Below each motor pod of a spraying drone hangs a tube with a nozzle on its end. This piece joins the tube to the pod.

Datum: the pod's flat underside and the rotor's axis. The underside has a 13 mm hole on the axis, through which a 6 mm hose comes down, and four M3 threads on a 13.5 mm radius. The tube is 16 mm outside; its top end sits 4 mm below the underside, and it has an M3 thread in its wall 49 mm below the underside to key it against turning. The nozzle's tip ends 185 mm below the underside.

Crops push the tip sideways with up to 20 N. Air slots for the motor start 36 mm from the axis and must stay open. Everything gets wet with spray. 1,600 a year.

At the pod the push makes 20 N x 185 mm = 3.7 N m. A long socket carries that into the tube better than a short collar, so the bore holds the stem over 51 mm, at 16.1 mm for a film of glue. The body is 20 mm outside, and just under the flange the stress is about 8 MPa.

Everything apart from the screw holes is round, so it is turned in one piece from 6061-T6 and needs no weld. The flange is 34 mm across and 3 mm thick. That is enough for four M3 button heads beside the body, and it leaves the air slots free.

Above the socket the bore steps down to 13 mm. The step is the stop for the stem, and the hose passes through. A 3.4 mm hole near the lower end takes the key screw. Anodising protects it from the spray.

The model, in build123d:

```python
"""Stem mount. The rotor's axis is z, and the pod's underside is at z = -23."""

import math
from build123d import *

CLEAR = {3: 3.4, 4: 4.5, 5: 5.5}
DOWN = (Align.CENTER, Align.CENTER, Align.MAX)


def aim(at, way):
    """A place whose z axis points that way."""
    return Plane(Vector(at), z_dir=Vector(way)).location


def along_x(*at):
    return aim(at, (1, 0, 0))


def ring_of(radius, count, start=0):
    turns = [math.radians(start + 360 * k / count) for k in range(count)]
    return [(radius * math.cos(a), radius * math.sin(a)) for a in turns]


def outline(points, plane=Plane.XY):
    """A polygon as a face; a third number rounds that corner."""
    with BuildSketch(plane) as sketch:
        Polygon(*[p[:2] for p in points], align=None)
        for x, y, radius in (p for p in points if len(p) > 2):
            fillet(sketch.vertices().sort_by_distance((x, y, 0))[0], radius)
    return sketch.sketch


def about_z(*lines):
    """The half section of a turned piece from its outside and its bore, both as (z, radius) from the same end."""
    return outline([(r, z) for z, r in lines[0] + lines[1][::-1]], Plane.XZ)


def bored(places, d, depth):
    with Locations(*places):
        Cylinder(d / 2, depth, align=DOWN, mode=Mode.SUBTRACT)


def at_height(points, z):
    return [Pos(x, y, z) for x, y in points]


POD_DEEP = 20
COVER_T = 3
STEM_D = 16
STEM_TOP = -27
MOUNT_FLANGE, MOUNT_T, MOUNT_D, MOUNT_LONG, MOUNT_SCREWS, HOSE_HOLE = 34, 3, 20, 55, ring_of(13.5, 4, 45), 13
STEM_KEY_Z = -72
POD_LOW = -POD_DEEP - COVER_T


def mount_lines():
    low, r, seat = POD_LOW - MOUNT_LONG, MOUNT_D / 2, STEM_D / 2 + 0.05
    return ([(low, r - 0.6), (low + 0.6, r), (POD_LOW - MOUNT_T, r), (POD_LOW - MOUNT_T, MOUNT_FLANGE / 2), (POD_LOW, MOUNT_FLANGE / 2)],
            [(low, seat + 0.4), (low + 0.4, seat), (STEM_TOP, seat), (STEM_TOP, HOSE_HOLE / 2), (POD_LOW, HOSE_HOLE / 2)])


section = about_z(*mount_lines())
with BuildPart() as mount:
    revolve(section, Axis.Z)
    bored(at_height(MOUNT_SCREWS, POD_LOW), CLEAR[3], MOUNT_T)
    bored([along_x(MOUNT_D / 2, 0, STEM_KEY_Z)], CLEAR[3], MOUNT_D / 2)

result = mount.part
```
